- Carries the magnets of a servo rotor and closes their flux. z = 0 is its front end.
- Shaft: two lands of 16 r6, z = 1.1 to 9.1 and z = 54.5 to 62.5; a 20 mm collar stops the core at z = 0. Peak torque 2.87 N m, either way.
- Magnets: sixteen, inner radius 14.7 mm, 26 mm long, in two rows of eight from z = 5; the second row is turned 7.5°.
- Balance rings: brass, 21 H7 bore, 5 mm long, one at each end, outside the magnets. They must stay tight when the rotor is 60 K warmer than at assembly.
- Speed 6000 rpm.
- 20,000 a year.

Flux has to pass from magnet to magnet under the surface, so the core is solid steel, 29.4 mm across with a 16 mm bore. That leaves 6.7 mm under the magnets. Free-cutting steel is magnetic and turns quickly, and the strength needed is small. Bore, outside and front spigot are cut in one chucking, so they run true to each other.

The magnets' seat is a plain cylinder 52.5 mm long. Two rows take 52 mm, and the spare 0.5 mm lets the rear ring stop on its shoulder and not on a magnet. The offset between the rows is left to a jig, since ribs would need milling.

Each end has a 5 mm spigot for a ring. Brass outgrows steel by about 0.011 mm on 21 mm over 60 K, so the spigots are s7, at least 0.014 mm tight when cold. Chamfers of 0.4 mm in the bore lead it onto the shaft.

CAD program (CadQuery, mm):

```python
"""Rotor core."""

import cadquery as cq

LEAD_IN, EDGE_BREAK = 0.4, 0.3
GRIP = 0.04  # the spigots are drawn this much over the rings' 21 mm, within s7
SHEET_T, SHEETS = 0.35, 150  # the stator's sheets; the magnets' seat is as long as their stack
CORE_L = SHEETS * SHEET_T
ROTOR_SEAT_D = 16
ROTOR_CORE_D = 29.4
BALANCE_BORE = 21
BALANCE_T = 5
ROTOR_L = CORE_L + 2 * BALANCE_T


def rotor_core_end():
    """The spigot that takes a balance ring as (radius, z), from the end face."""
    spigot, r, c = (BALANCE_BORE + GRIP) / 2, ROTOR_CORE_D / 2, EDGE_BREAK
    return [(spigot - c, 0), (spigot, c), (spigot, BALANCE_T), (r - c, BALANCE_T), (r, BALANCE_T + c)]


end = [(ROTOR_SEAT_D / 2, LEAD_IN), (ROTOR_SEAT_D / 2 + LEAD_IN, 0), *rotor_core_end()]

result = (
    cq.Workplane("XZ")
    .polyline([*end, *[(r, ROTOR_L - z) for r, z in reversed(end)]])
    .close()
    .revolve(360, (0, 0, 0), (0, 1, 0))
)
```
